This plate closes the underside of a ring-shaped 2450 MHz waveguide and carries it. The waveguide is joined in a brazing furnace.

Datum: the ring's axis at the plate's underside; x runs along the straight launcher, mm.

- Walls, all 2 thick, stand on it: the inner one with inside radius 45, the outer one with outside radius 80, and the launcher's, ±23.6 outside, ending at x = 169.5. Two baffles lie across the ring at 24° and 54°.
- The walls are 88 high; the guide's clear height is 86.
- From below, a turned cavity floor with a 120 flange closes the 90 bore. It needs flat, tight contact and is held by twelve M4 screws on radius 54, the first at 9°.
- M4 screws from below for supports at (-60.6, 35), (157.5, 0) and (±10, -70), and for earth at (116, 0).
- 300 a year.

Every wall must stand in its place while the braze melts, so the plate locates them itself. I laser-cut the keyhole outline from 6061 and mill rebates 1 mm deep, which leaves a raised land for the walls to stand round. The land is 0.05 mm clear of them, as a braze gap, and the baffles get grooves 2.1 mm wide across it. Rebates here and in the lid take up the 2 mm between wall height and guide height.

The plate is 6 mm thick over the land, and 5 mm where the cavity floor is let in, enough for M4 threads right through.

The furnace softens and may warp the plate. It is therefore quenched by an air blast as soon as the braze has set, and then aged; ageing alone hardly hardens 6061 that has cooled slowly. Only after that does it get its threads and the seat for the cavity floor: 122 mm across and 1 mm deep, cut flat for full contact.

CAD program (FreeCAD, mm):

```python
"""Waveguide floor."""

from math import asin, cos, degrees, radians, sin

import FreeCAD as App
import Part
from FreeCAD import Vector

UP = Vector(0, 0, 1)
DOWN = Vector(0, 0, -1)


def polar(radius, angle):
    return radius * cos(radians(angle)), radius * sin(radians(angle))


def level(points, z):
    return [Vector(x, y, z) for x, y in points]


BOND_AT = (116, 0)
RING_R = 80
BORE_R = 45
GUIDE_T = 2
LID_T = 6
REBATE = 1
BRAZE_GAP = 0.05
SEAT_DEPTH = 1
FLOOR_SEAT_R = 61
LAUNCH_Y = 23.6
ANTENNA = (124, 131)
BACK_SHORT = 43.5  # the launcher's end wall stands a quarter of the guide's wavelength behind the antenna
LAUNCH_END = ANTENNA[0] + BACK_SHORT + GUIDE_T
BAFFLES = (24, 54)
FLOOR_SCREWS = [polar(54, 9 + 30 * k) for k in range(12)]
LEGS = [
    App.Placement(Vector(*polar(RING_R, 150), 0), App.Rotation(UP, 150)),
    App.Placement(Vector(LAUNCH_END - 2, 0, 0), App.Rotation()),
]
LEG_HOLES = (-10, 13)
BRACKET_SCREWS = [(-10, -70), (10, -70)]


def block(x, y, z, r=0):
    """A box between two x, two y and two z, with upright corners of radius r."""
    height = z[1] - z[0]
    box = Part.makeBox(x[1] - x[0], y[1] - y[0], height, Vector(x[0], y[0], z[0]))
    if r:
        upright = [e for e in box.Edges if abs(e.CenterOfMass.z - z[0] - height / 2) < 1e-6]
        box = box.makeFillet(r, upright)
    return box


def rods(starts, d, length, way=UP):
    return [Part.makeCylinder(d / 2, length, start, way) for start in starts]


def spot(place, x, y, z=0.0):
    return place.multVec(Vector(x, y, z))


MOUTH = degrees(asin(LAUNCH_Y / (RING_R - GUIDE_T)))
LAUNCH_START = (RING_R - GUIDE_T) * cos(radians(MOUTH))


def keyhole_plate(plate_z, land_z):
    """The waveguide's floor or lid. The walls stand round a raised land, and the baffles in grooves across it."""
    inset, t = GUIDE_T + BRAZE_GAP, LID_T - REBATE
    centre = Vector(0, 0, plate_z)
    plate = Part.makeCylinder(RING_R, t, centre)
    plate = plate.fuse(block((0, LAUNCH_END), (-LAUNCH_Y, LAUNCH_Y), (plate_z, plate_z + t))).removeSplitter()
    plate = plate.cut(Part.makeCylinder(BORE_R, t, centre))

    land_span = (land_z, land_z + REBATE)
    centre = Vector(0, 0, land_z)
    land = Part.makeCylinder(RING_R - inset, REBATE, centre)
    land = land.fuse(
        block((0, LAUNCH_END - inset), (inset - LAUNCH_Y, LAUNCH_Y - inset), land_span, GUIDE_T + 0.5)
    ).removeSplitter()
    land = land.cut(Part.makeCylinder(BORE_R + inset, REBATE, centre))
    corners = [(LAUNCH_START + 0.5, side * (LAUNCH_Y - 1)) for side in (-1, 1)]
    land = land.cut(rods(level(corners, land_z), 5, REBATE))
    groove = GUIDE_T / 2 + BRAZE_GAP
    for angle in BAFFLES:
        slot = block((RING_R / 2, RING_R), (-groove, groove), land_span)
        land = land.cut(slot.rotated(Vector(0, 0, 0), UP, angle))
    return plate.fuse(land).removeSplitter()


floor = keyhole_plate(0, LID_T - REBATE)
floor = floor.cut(Part.makeCylinder(FLOOR_SEAT_R, SEAT_DEPTH))
mouths = level([*FLOOR_SCREWS, *BRACKET_SCREWS, BOND_AT], LID_T)
mouths += [spot(leg, LEG_HOLES[0], 0, LID_T) for leg in LEGS]
floor = floor.cut(rods(mouths, 4, LID_T, DOWN))

result = floor
Part.show(result)
```
